- Lower half of the lock that closes the split left rim of a wire eyeglass frame round its lens.
- Datum: the rim's outer face at the split; x forward, y outward, z up.
- Rim wire: 1.8 mm deep, 0.9 mm thick. Its lower end starts 0.15 mm below the datum, and its outer face is turned 25° upward.
- Upper half, above: a 140° V valley along y with its apex at z 0.1, ending at a wall at y 4.8. Its sides are at x ±1.6 and its underside at z −1.8; the two halves should look like one block.
- Screw: M1.2 from below at y 2.9, head 1.8 mm across and 0.6 high, threaded into the upper half. The head may not stand out.
- The rim pulls with 60 N and must stay shut.
- Worn against skin and sweat; opened at each lens change.
- 20,000 a year.

The lock has to shut solid, so that the lens's grip does not depend on how hard the screw is turned. Its top is a 140° ridge that fills the valley above it, meets it face to face and keeps the halves in line fore and aft.

It is metal injection moulded in stainless 17-4 PH, since a part about 6 mm long with a slanted seat is awkward to mill. The wire is brazed over about 1.8 mm, in a seat 2 mm wide between 0.6 mm lips.

The block runs out to 4.6 mm, 0.2 mm short of the wall. That outer end is the heel against which the screw works: 60 × 5/1.7 gives about 180 N in the screw. The screw passes a 1.4 mm clearance hole, so that only the upper half is threaded. A counterbore 2 mm wide and 0.6 mm deep hides the head, with 0.6 mm of wall on each side, thinning to 0.25 mm at the rounded lower edges.

That section sets the steel. The rim's pull bends the lock over the screw with 60 × 3.3, about 200 N·mm, and the section left beside hole and counterbore has a modulus of about 0.46 mm³. That makes up to 430 MPa, where moulded 316 yields at about 175, so a lock in 316 would bend and open at the rim. 17-4 PH moulds in the same way and yields at 650 MPa or more as sintered, 1.5 times the stress. The heat of brazing may soften it, but even in its softest aged condition, H1150-M, the wrought steel yields at about 520 MPa. It resists sweat less well than 316, about as 304 does, and is lacquered with the rest of the frame.

CAD program (OpenSCAD, mm):

```openscad
// Left rim lock, moulded in 17-4 PH: 316 would yield beside the screw.

$fn = 96;

LENS_W = 50;
LENS_H = 44;
LENS_WAIST = 5;  // widest above the middle
LENS_SIDE_R = 15;  // above the waist
LENS_CURVE = 130;
BEVEL = 110;  // the optician's standard V bevel, and the rim's groove for it
BEVEL_LAND = 0.3;
LENS_GRIP = 0.015;  // the lens is so much over size all round: the rim screw draws the last tenth, until the lock is shut
WRAP = 7;
TILT = 6.5;
RIM_T = 0.9;
GROOVE_DEPTH = 0.5;
GROOVE_AT = 0.3;  // the apex lies a third of the rim's depth behind its front
RIM_LEAN = 11;  // the wire leans with the lens's curve; groove and bevel stand square to the lens's axis
SPLIT_AT = 0.35;  // share of the upper outer arc
MOULD_PLAY = 0.2;
SPLAY = 7;
DROOP = 2;
END_H = 3.6;
END_T = 3.2;
END_EDGE = 0.35;
SEAT_W = 2;
SEAT_LIPS = [0.6, 1.4];  // the lips behind and before the rim
LOCK_L = 4.6;
LOCK_SCREW_AT = 2.9;
LOCK_RIDGE = 0.1;  // the lock shuts face to face on a V, which keys it to the upper half
LOCK_V = 140;
RIM_SCREW_D = 1.2;  // put in from below
RIM_SCREW_HEAD_D = 1.8;
RIM_SCREW_HEAD_H = 0.6;
CLEAR = 8;  // how far a cut runs on into the air
EPS = 0.01;

function unit(v) = v / norm(v);
function turned_y(v, angle) = [
    v.x * cos(angle) + v.z * sin(angle),
    v.y,
    v.z * cos(angle) - v.x * sin(angle)
];
function turned_z(v, angle) = [
    v.x * cos(angle) - v.y * sin(angle),
    v.x * sin(angle) + v.y * cos(angle),
    v.z
];

// Three points of the flat outline's arc, from the waist's right end upwards.
function upper_outer_arc(width, height, waist, r) =
    let (
        a = width / 2,
        b = height / 2 - waist,
        pole_r = (pow(a - r, 2) + b * b - r * r) / (2 * (b - r)),
        turn = atan2(abs(pole_r - b), abs(a - r))
    )
    [for (t = [0, turn / 2, turn]) [a - r + r * cos(t), waist + r * sin(t)]];

// A point of the flat outline, laid on the lens's sphere so that arcs stay tangent arcs.
function on_lens(p) =
    let (
        keep_width = 1 + pow(LENS_W / 4 / LENS_CURVE, 2),
        ray = [2 * LENS_CURVE, keep_width * p.x, keep_width * p.y]
    )
    ray * pow(2 * LENS_CURVE / norm(ray), 2) + LENS_CENTRE * 2;

// The rim's direction out of the lens, at a share of an arc on the lens's sphere.
function rim_out(arc, share) =
    let (
        axis = unit(cross(arc[1] - arc[0], arc[2] - arc[0])),
        centre = LENS_CENTRE + axis * (axis * (arc[0] - LENS_CENTRE)),
        start = arc[0] - centre,
        end = arc[2] - centre,
        t = share * atan2(axis * cross(start, end), start * end),
        spoke = start * cos(t) + cross(axis, start) * sin(t),
        tangent = cross(axis, spoke)
    )
    unit(cross(tangent, centre + spoke - LENS_CENTRE));

LENS_CENTRE = [-LENS_CURVE, 0, 0];
BEVEL_SLOPE = tan(90 - BEVEL / 2);
RIM_OVER = (RIM_T - GROOVE_DEPTH) * cos(RIM_LEAN)
    - GROOVE_AT * sin(RIM_LEAN)
    + BEVEL_LAND / 2 * BEVEL_SLOPE
    - LENS_GRIP;
EYE_ARC = [
    for (p = upper_outer_arc(
        LENS_W + 2 * RIM_OVER, LENS_H + 2 * RIM_OVER, LENS_WAIST, LENS_SIDE_R + RIM_OVER
    )) on_lens(p)
];
// the rim's outward direction, seen from the splayed and drooping lock
RIM_OUT = turned_y(
    turned_z(turned_y(rim_out(EYE_ARC, SPLIT_AT), TILT), SPLAY + WRAP),
    DROOP
);
SEAT_TILT = asin(RIM_OUT.z);

// What the rim and the lens take of the lock.
module rim_seat() {
    rear_lip = SEAT_LIPS[0];
    front_lip = SEAT_LIPS[1];
    rotate([SEAT_TILT, 0, 0])
        linear_extrude(CLEAR, center = true)
            polygon([
                [-END_T, -CLEAR],
                [-END_T, -rear_lip],
                [-SEAT_W / 2, -rear_lip],
                [-SEAT_W / 2, 0],
                [SEAT_W / 2, 0],
                [SEAT_W / 2, -front_lip],
                [END_T, -front_lip],
                [END_T, -CLEAR]
            ]);
}

module lock_profile() {
    eaves = LOCK_RIDGE - END_T / 2 / tan(LOCK_V / 2);
    hull() {
        polygon([[0, LOCK_RIDGE], [-END_T / 2, eaves], [END_T / 2, eaves]]);
        for (side = [-1, 1])
            translate([side * (END_T / 2 - END_EDGE), END_EDGE - END_H / 2])
                circle(END_EDGE);
    }
}

module rim_screw_hole() {
    translate([0, LOCK_SCREW_AT, -END_H / 2 - EPS]) {
        cylinder(d = RIM_SCREW_D + MOULD_PLAY, h = END_H);
        cylinder(d = RIM_SCREW_HEAD_D + MOULD_PLAY, h = RIM_SCREW_HEAD_H + EPS);
    }
}

module left_rim_lock() {
    difference() {
        translate([0, LOCK_L, 0])
            rotate([90, 0, 0])
                linear_extrude(CLEAR)
                    lock_profile();
        rim_seat();
        rim_screw_hole();
    }
}

left_rim_lock();
```
